Upright side plate of a small walking robot's body. Two per toy, left and right; 100,000 a year. Buyers press the body together by hand, without glue or tools; it's used indoors.

Datum: y = 0 at the winding shaft, positive to the back; h = 0 on the base. All neighbours but the shaft are 2 mm plates.

- Base: slots 7.9 x 1.95 at y ±11.
- Chest and back: inner faces at y ±19, notches 7.4 high centred at h 8.25 and 40.75.
- Deck: underside at h 58, notches 7.9 long at y ±11.
- Front ledge: centred at h 29.5, meets the wall from y -19 to -9.5.
- Rear ledge: centred at h 21.5, from y 19 to 9.5.
- Motor cradle: centred at h 13, slides in from the front to y -14.5.
- Arm bar: upright at y 0, dropped in from above to h 42.5.
- Winding shaft: 2 mm across at h 7, already in place when the wall comes down.

A pull on the knob puts 25 N across the wall's foot.

Eight plates and a shaft meet this wall, so it is mostly a map of slots and tabs. I cut it by laser from 2 mm plywood, which fits the 1.95 mm slots with a light grip. Each tab is 0.1 mm longer than its slot, and that grip replaces glue. The two foot tabs share the 25 N: 12.5 / (8 x 2) = 0.8 MPa in shear.

The ledges cross the wall in slots 1.9 mm wide and 9.5 deep. The cradle's notch is 2.1 mm high instead, since that plate has to slide. For the shaft I open an arch from below, 4.5 mm wide and 10.5 high. It leaves 1.25 mm at each side and 2.5 above, so the wall can come down a little askew. The arm bar finds its 1.9 mm slot through a mouth 5 mm wide at the top.

The top tabs stand 2 mm above the deck and the edge tabs 0.8 mm outside the panels, all with rounded corners. A flat plate has no hand, so one shape serves both sides.

The part in build123d (millimetres):

```python
"""Side wall."""

from build123d import *

PLY = 2.0
GRIP = 0.1  # the slots for ledges and arm bar are this much narrower than the plate, the cradle's notch this much higher
TAB = 8.0
BODY_D = 42.0
BODY_H = 58.0
INNER_Y = BODY_D / 2 - PLY
EDGE_TAB, EDGE_TAB_PROUD, EDGE_TAB_R = 7.5, 0.8, 0.5
EDGE_TAB_HEIGHTS = [foot + EDGE_TAB / 2 for foot in (4.5, 37.0)]
END_TAB_Y, END_TAB_PROUD, END_TAB_R = 11.0, 2.0, 1.2
ARCH_W, ARCH_H = 4.5, 10.5
TOP_SLOT_W, TOP_SLOT_DEPTH = 5.0, 7.0
HALVING = INNER_Y / 2  # depth of the slots that cross ledge and wall
REAR_LEDGE_H = 21.5  # heights of the plates' middles above the base
UPPER_GEAR = (-6.5, 29.5)
LOWER_GEAR = (12.5, 13.0)
CRADLE_EAR_D = 4.5
SHOULDER_H = 44.5
BAR_H = 12.0
BAR_HALVING = 4.0


def span(x0, x1, y0, y1, mode=Mode.ADD):
    """A rectangle between two pairs of edges."""
    with Locations(((x0 + x1) / 2, (y0 + y1) / 2)):
        Rectangle(abs(x1 - x0), abs(y1 - y0), mode=mode)


def tab(width, length, radius, way):
    """A tab that stands on an edge and points the given way, with rounded corners."""
    with BuildSketch() as outline:
        Rectangle(length, width, align=(Align.MIN, Align.CENTER))
        if radius:
            fillet(outline.vertices().group_by(Axis.X)[-1], radius)
    return outline.sketch.rotate(Axis.Z, way)


def halving(depth, way):
    """A slot that runs in from an edge, for a plate that crosses this one."""
    return tab(PLY - GRIP, depth, 0, way)


edge_tab = [tab(EDGE_TAB, PLY + EDGE_TAB_PROUD, EDGE_TAB_R, way) for way in (0, 180)]
top_tab, foot_tab = tab(TAB, PLY + END_TAB_PROUD, END_TAB_R, 90), tab(TAB, PLY, EDGE_TAB_R, -90)
seat = SHOULDER_H - BAR_H / 2 + BAR_HALVING
mouth = BODY_H - TOP_SLOT_DEPTH
with BuildPart() as wall:
    with BuildSketch():
        span(-INNER_Y, INNER_Y, 0, BODY_H)
        for y, outline in zip((INNER_Y, -INNER_Y), edge_tab):
            with Locations(*[(y, h) for h in EDGE_TAB_HEIGHTS]):
                add(outline)
        with Locations((-END_TAB_Y, BODY_H), (END_TAB_Y, BODY_H)):
            add(top_tab)
        with Locations((-END_TAB_Y, 0), (END_TAB_Y, 0)):
            add(foot_tab)
        SlotOverall(2 * ARCH_H, ARCH_W, rotation=90, mode=Mode.SUBTRACT)
        with Locations((0, BODY_H)):
            SlotCenterToCenter(2 * TOP_SLOT_DEPTH, TOP_SLOT_W, rotation=90, mode=Mode.SUBTRACT)
        with Locations((0, mouth)):  # seat of the arm bar
            add(halving(mouth - seat, -90), mode=Mode.SUBTRACT)
        with Locations((-INNER_Y, UPPER_GEAR[1])):
            add(halving(HALVING, 0), mode=Mode.SUBTRACT)
        with Locations((INNER_Y, REAR_LEDGE_H)):
            add(halving(HALVING, 180), mode=Mode.SUBTRACT)
        span(-INNER_Y, -INNER_Y + CRADLE_EAR_D, LOWER_GEAR[1] - PLY / 2, LOWER_GEAR[1] + PLY / 2 + GRIP, Mode.SUBTRACT)
    extrude(amount=PLY)

result = wall.part
```
